- A repeated length of the cross-flow fan in a wall air conditioner; nine make up most of the rotor.
- Datum: the fan's axis and this section's right-hand face. Sections follow each other every 60 mm.
- Left neighbour: a ring with a groove 0.8 deep, between radii 35.3 and 45.4.
- Right neighbour: blades with tips 0.9 thick, between radii 35.5 and 45.5, that enter this section by 0.8 and are joined there.
- Fixed parts round the rotor: nearest at radius 50.5.
- Each section is turned 4° from the last.
- Turns clockwise, seen from the right, at up to 1,400 rpm, in cold, damp air; low noise and balance matter.
- 1.8 million a year.

Air must cross the blades inwards and out again, so the section is an open ring with 35 forward-curved blades. It is moulded in glass-filled SAN, which is stiff and welds well by ultrasound.

The ring is 93 mm outside, 66 mm inside and 2.5 mm thick, and leaves 4 mm to the nearest fixed part. The blades curve at 10 mm radius and point along the axis, so the mould opens straight. They taper from 2 mm at the ring to 0.9 mm at the tip, 0.54° on each face. That taper is what limits the length of a section.

Tips run 0.8 mm into the next ring's groove, and this ring has the same groove for its own neighbour. The tips' outer corners reach 0.1 mm past the groove's edge, which the weld must melt away. Blades that end at 60.8 mm only just touch the groove's floor, so those corners are all that can melt, too little for a sound weld. These are therefore 0.3 mm longer and end 61.1 mm from the right-hand face; the weld melts that length away and keeps the 60 mm pitch. The groove is continuous, so the 4° turn needs no special tool. At 1,400 rpm a blade pulls outwards with only about 1 N.

The model, in FreeCAD:

```python
"""Rotor section. A ring with its blades toward -z. With drive set, the program makes the section at the motor's end instead: a disc with a hole for the motor shaft's hub, and one blade left out so that a key can reach the hub's set screw."""

import math
import FreeCAD as App
import Part
from FreeCAD import Vector

ROTOR_D = 93
RING_ID = 66
RING_T = 2.5
SECTION = 60
WELD_GROOVE = 0.8
WELD_MELT = 0.3  # extra blade length, which the weld melts away
BLADES, BLADE_IN, BLADE_R, BLADE_CAMBER, BLADE_ROOT, BLADE_TIP = 35, 35, 10, 76, 2, 0.9
HUB_D = 15
HUB_GRIP = 7


def boss(place, d, height, taper=1):
    """A drafted round boss, d across at place, that widens along -z of place."""
    wide = d / 2 + height * math.tan(math.radians(taper))
    cone = Part.makeCone(d / 2, wide, height, Vector(0, 0, 0), Vector(0, 0, -1))
    cone.Placement = place.multiply(cone.Placement)
    return cone


def revolved(*profile):
    """A round piece from its half section (radius, z)."""
    points = [Vector(r, 0, z) for r, z in profile]
    face = Part.Face(Part.makePolygon(points + points[:1]))
    return face.revolve(Vector(0, 0, 0), Vector(0, 0, 1), 360)


def blade(thickness, z):
    """The section of a forward-curved blade; its edges draw in with its faces."""
    trim = math.degrees((BLADE_ROOT - thickness) / 2 / BLADE_R)
    start, end = 90 - trim, 90 + trim - BLADE_CAMBER
    back, belly = BLADE_R + thickness / 2, BLADE_R - thickness / 2

    def at(radius, angle):
        a = math.radians(angle)
        return Vector(BLADE_IN + radius * math.cos(a), -BLADE_R + radius * math.sin(a), z)

    middle = (start + end) / 2
    return Part.Wire([
        Part.Arc(at(back, start), at(back, middle), at(back, end)).toShape(),
        Part.LineSegment(at(back, end), at(belly, end)).toShape(),
        Part.Arc(at(belly, end), at(belly, middle), at(belly, start)).toShape(),
        Part.LineSegment(at(belly, start), at(back, start)).toShape(),
    ])


def weld_groove():
    """Locates the blade tips of the next section."""
    return revolved((BLADE_IN + 0.3, 1), (BLADE_IN + 0.3, -WELD_GROOVE), (ROTOR_D / 2 - 1.1, -WELD_GROOVE), (ROTOR_D / 2 - 1.1, 1))


drive = False

one = Part.makeLoft([blade(BLADE_ROOT, -RING_T), blade(BLADE_TIP, -SECTION - WELD_GROOVE - WELD_MELT)], True, True)
section = Part.makeCylinder(ROTOR_D / 2, RING_T, Vector(0, 0, -RING_T))
if drive:
    place = App.Placement(Vector(0, 0, -HUB_GRIP), App.Rotation(Vector(1, 0, 0), 180))
    section = section.fuse(boss(place, HUB_D + 5, HUB_GRIP - 1))
    section = section.cut(Part.makeCylinder(HUB_D / 2, HUB_GRIP, Vector(0, 0, -HUB_GRIP)))
else:
    section = section.cut(Part.makeCylinder(RING_ID / 2, RING_T, Vector(0, 0, -RING_T)))
    section = section.cut(weld_groove())
section = section.fuse([one.rotated(Vector(0, 0, 0), Vector(0, 0, 1), 360 / BLADES * k) for k in range(drive, BLADES)])

result = section
Part.show(result)
```
